Behind the riders of a bed-straddling cart, a bar carries clamped-on soil tools that can be slid anywhere across the cart. From the cart's middle, tools must reach 800 mm to either side, over the wheel paths. A tool clamp is 59 mm wide and is cut to suit the bar; at each end a screw with a head 8 mm across must stop it from sliding off. Two lengthwise arms, 60 mm high, join the bar's front at 545 mm either side of the middle; the clamps slide past with 2 mm above and below each arm. Someone may step on an end with 1,000 N. The bar is wet and muddy all season, and one is needed for each of 20 carts a year.

Clamps must slide along the whole bar and not turn on it, so it has to be one constant section with flat sides. A sawn length of S355 rectangular tube does that with no other shaping.

The length follows from the reach: 800 mm to the tool's centre, 29.5 for half a clamp, 4 for half the screw head and 24 from the screw to the end make 857.5. I cut it at 1,720 mm, 860 each way.

The tube is 80 mm high, 40 mm deep and 2 mm thick. Standing on edge, it gives the 60 mm arms a full face to weld to. A seam along an arm's top or bottom edge would catch the clamps, which have only 2 mm there and less when loose. So each arm is welded down its two upright sides only, and the other two edges are closed with sealant after painting, wiped flush so that it doesn't catch the clamps either. A step on the end puts 1,000 × 1,405 / 1,090 = 1,290 N on the nearer arm, which two seams of 54 mm carry easily. A step on the end acts 315 mm outside the arm: 315 N m on 9,500 mm³, or 33 MPa. A 3.4 mm hole in the top face near each end takes a tapping screw as the stop.

Against wet and mud, the bar is painted once the arms are welded on, and a plastic plug closes each end. The plugs reach 17 mm in, clear of the screws.

The model, in FreeCAD:

```python
"""Rear toolbar."""

import FreeCAD as App
import Part
from FreeCAD import Vector

SIDES = (1, -1)  # right, left
PZ = Vector(0, 0, 1)
BAR_W = 40
BAR_H = 80
REAR_BAR_L = 1720
BAR_STOP_IN = 24


def rounded_bar(w, h, radius, start, end):
    """Solid bar along X with its long edges rounded."""
    bar = Part.makeBox(end - start, w, h, Vector(start, -w / 2, -h / 2))
    return bar.makeFillet(radius, [e for e in bar.Edges if e.BoundBox.XLength > (end - start) / 2])


def box_tube(w, h, wall, start, end):
    """Hollow section along X; its corner radius is the wall and a half."""
    outer = rounded_bar(w, h, 1.5 * wall, start, end)
    inner = rounded_bar(w - 2 * wall, h - 2 * wall, 0.5 * wall, start, end)
    return outer.cut(inner)


def bores(d, length, *axes):
    """Round cutters, each centred on a point and lying along a direction."""
    return [Part.makeCylinder(d / 2, length, at - way * (length / 2), way) for at, way in axes]


length = REAR_BAR_L

bar = box_tube(BAR_W, BAR_H, 2, -length / 2, length / 2)  # the arms are welded on down their upright sides only, so that the clamps slide past
bar = bar.cut(bores(3.4, 10, *[(Vector(s * (length / 2 - BAR_STOP_IN), 0, BAR_H / 2), PZ) for s in SIDES]))  # end stops

result = bar
Part.show(result)
```
